- Covers a sensitive measuring circuit, which reads nanoamperes, against the field of a high-voltage generator on the same board.
- Datum: the board's upper face and the centre of the covered area.
- It is soldered to a ground land, a rectangle on which its walls stand with their outer faces 40 x 32 mm apart.
- Parts beneath need 5 mm of clear height. Wires pass 15 mm above the board.
- It carries no load except handling.
- Indoors, 0 to 40 C, 5,000 a year.

An electric field is stopped by any closed, grounded metal, so thin sheet is enough. I choose 0.3 mm mild steel, tinned so that it solders easily. At this volume a compound die blanks it, and the four walls are folded down.

The tray is 40 x 32 mm outside and 6 mm deep, which leaves 5.7 mm clear inside and 9 mm to the wires above.

The inner bend radius equals the sheet's thickness. Each wall stops 0.9 mm short of the corner, so the folds don't collide and the blank needs no drawing. The slits that remain are under 1 mm wide, small against the distance to the generator. The top has a 3 mm vent hole.

CAD program (CadQuery, mm):

```python
"""Shield. z = 0 is its top; the board's upper face is at z = -6."""

import cadquery as cq

SHIELD = (40, 32)
SHIELD_T = 0.3
SHIELD_DEPTH = 6
SHIELD_VENT = 3


def channel(across, along, depth, t):
    """Sheet with its two edges along Y folded down from z = 0 at an inner radius of t."""
    outer = (
        cq.Workplane("XY", origin=(0, 0, -depth))
        .box(across, along, depth, centered=(True, True, False))
        .edges("|Y and >Z")
        .fillet(2 * t)
    )
    inner = (
        cq.Workplane("XY", origin=(0, 0, -depth))
        .box(across - 2 * t, along, depth - t, centered=(True, True, False))
        .edges("|Y and >Z")
        .fillet(t)
    )
    return outer.cut(inner)


def tray(size, depth, t):
    """Sheet with four edges folded down from z = 0 at an inner radius of t; the corners are open."""
    length, width = size
    sides = channel(length, width - 6 * t, depth, t)
    ends = channel(width, length - 6 * t, depth, t).rotate((0, 0, 0), (0, 0, 1), 90)
    return sides.union(ends)


shield = (
    tray(SHIELD, SHIELD_DEPTH, SHIELD_T)
    .faces(">Z")
    .workplane(origin=(0, 0, 0))
    .hole(SHIELD_VENT)
)

result = shield
```
